New motors travel with a greased shaft end that has to arrive clean and unmarked. Make a throw-away cover for it.

Taking the shaft's shoulder as zero, the 22 mm shaft runs 47 mm forward to its tip. A key 8 mm wide, already fitted, rises to 14 mm from the axis and lies between 6 and 42 mm from the shoulder. Just behind the shoulder the shaft is 25 mm thick and enters a rubber lip seal, which shouldn't collect grit either; the motor's front face stands 2 mm behind the shoulder.

The cover must stay on through handling, yet a fitter pulls it off by hand, with less than 50 N and no tool. The shaft's end is ground to h6, so shafts vary by no more than 0.013 mm. One for each motor, 30,000 a year.

A thin, slightly springy shell does this for little money, so it is polypropylene, injection moulded with a 0.8 mm wall.

A bore that gripped all round would turn a small difference in diameter into a large change of force. The shaft varies by only 0.013 mm, but a moulding of this size varies by about a tenth. The bore is therefore 0.1 mm clear, and three round ribs do the gripping, with crests on a 21.8 mm circle. They start 5 mm from the closed end, where the wall can still give. I expect a pull of 10 to 30 N, to be tested.

A lobe along one side makes room for the key, so the cap goes on in one position only.

At the mouth a skirt 40.5 mm across, a shallow cone with a flat rim, shields the seal's lip and offers an edge to pull. It ends level with the shoulder, 2 mm clear of the motor. Inside and outside are drafted for the mould, which feeds through a dimple in the closed end. Only the ribs are undercut, by 0.2 mm a side, since the core is thicker beyond them. Once the cavity has opened, the wall can give by that much, under 2% of its radius, and the cap is pushed off the core over the ribs' chamfered ends.

The model, in FreeCAD:

```python
"""Shaft cap. The rim of its skirt is at z = 0, level with the shaft's shoulder; forward, toward the shaft's tip, is -z."""

import FreeCAD as App
import Part
from FreeCAD import Vector
from math import atan2, degrees, radians, sqrt, tan

CORE_DRAFT = 3
SHAFT_D = 22
SHAFT_END_L = 47
KEY_W = 8
SHAFT_CAP_WALL = 0.8
SKIRT_D, SKIRT_T, SKIRT_RIM, SKIRT_RISE, LOBE_TIP, SHAFT_CAP_DRAFT = 40.5, 0.9, 1.2, 2, 19, 0.9
GATE_DIMPLE_D, GATE_DIMPLE_DEPTH = 2.4, 0.1
CAP_PLAY = 0.1
SHAFT_CAP_GRIP = 0.2
CAP_RIB_R = 1
CAP_RIB_FROM = 5
CAP_RIB_L = 10


def slope(height, angle):
    return height * tan(radians(angle))


def taper(d, start, end, draft=CORE_DRAFT):
    """A boss or core pin, d across at its free end and wider toward its start."""
    way = Vector(0, 0, 1 if end > start else -1)
    return Part.makeCone(d / 2 + slope(abs(end - start), draft), d / 2, abs(end - start), Vector(0, 0, start), way)


def level_edges(part, z):
    """The edges that lie at the height z."""
    return [e for e in part.Edges
            if abs(e.CenterOfMass.z - z) < 1e-4 and all(abs(v.Z - z) < 1e-4 for v in e.Vertexes)]


def keyhole(z, radius, tip, width):
    """The shaft cap's section: a round with a lobe over the key."""
    corner = 0.4
    half = width / 2
    # Centres of the fillets between the round and the lobe
    x, y = sqrt((radius + corner) ** 2 - (half + corner) ** 2), half + corner
    a = degrees(atan2(y, x))

    def arc(r, cx, cy, start, end):
        return Part.makeCircle(r, Vector(cx, cy, z), Vector(0, 0, 1), start, end)

    def line(x1, y1, x2, y2):
        return Part.makeLine(Vector(x1, y1, z), Vector(x2, y2, z))

    return Part.Wire([
        arc(radius, 0, 0, a, 360 - a),
        arc(corner, x, -y, 90, 180 - a),
        line(x, -half, tip - corner, -half),
        arc(corner, tip - corner, corner - half, 270, 360),
        line(tip, corner - half, tip, half - corner),
        arc(corner, tip - corner, half - corner, 0, 90),
        line(tip - corner, half, x, half),
        arc(corner, x, y, 180 + a, 270),
    ])


def grip_ribs(d, closed_end, way):
    """Three round ribs in a cap, whose crests lie on the diameter d; way leads from its closed end to its mouth."""
    middle = closed_end + way * (CAP_RIB_FROM + CAP_RIB_L / 2)
    rib = Part.makeCylinder(CAP_RIB_R, CAP_RIB_L, Vector(d / 2 + CAP_RIB_R, 0, middle - CAP_RIB_L / 2))
    rib = rib.makeChamfer(0.5, [e for e in rib.Edges if isinstance(e.Curve, Part.Circle)])
    bound = Part.makeCylinder(d / 2 + 0.7, 4 * SHAFT_END_L, Vector(0, 0, -2 * SHAFT_END_L))
    return [rib.rotated(Vector(0, 0, 0), Vector(0, 0, 1), angle).common(bound) for angle in (60, 180, 300)]


deep, r, rim = SHAFT_END_L, (SHAFT_D + CAP_PLAY) / 2, SKIRT_D / 2 - SKIRT_RIM
tall = deep + SHAFT_CAP_WALL
out, room = slope(tall, SHAFT_CAP_DRAFT), slope(deep, 0.6)

cap = Part.makeLoft([
    keyhole(-tall, r + SHAFT_CAP_WALL, LOBE_TIP, KEY_W + CAP_PLAY + 2 * SHAFT_CAP_WALL),
    keyhole(0, r + SHAFT_CAP_WALL + out, LOBE_TIP + out, KEY_W + CAP_PLAY + 2 * (SHAFT_CAP_WALL + out)),
], True, True)
cap = cap.makeFillet(0.3, level_edges(cap, -tall))

# The skirt is a shallow cone with a flat rim
cap = cap.fuse([
    Part.makeCone(SKIRT_D / 2 - 0.05, SKIRT_D / 2, SKIRT_T, Vector(0, 0, -SKIRT_T)),
    Part.makeCone(r, rim, SKIRT_RISE, Vector(0, 0, -SKIRT_T - SKIRT_RISE)),
]).removeSplitter()
cap = cap.cut(Part.makeCone(rim, r, SKIRT_RISE, Vector(0, 0, 0), Vector(0, 0, -1)))

cavity = Part.makeLoft([
    keyhole(-deep, r, LOBE_TIP - SHAFT_CAP_WALL, KEY_W + CAP_PLAY),
    keyhole(0, r + room, LOBE_TIP - SHAFT_CAP_WALL + room, KEY_W + CAP_PLAY + 2 * room),
], True, True)
cap = cap.cut(cavity)
cap = cap.makeFillet(0.3, level_edges(cap, -deep))

cap = cap.fuse(grip_ribs(SHAFT_D - SHAFT_CAP_GRIP, -deep, 1))
cap = cap.cut(taper(GATE_DIMPLE_D - 0.6, -tall, GATE_DIMPLE_DEPTH - tall, 70))

result = cap
Part.show(result)
```
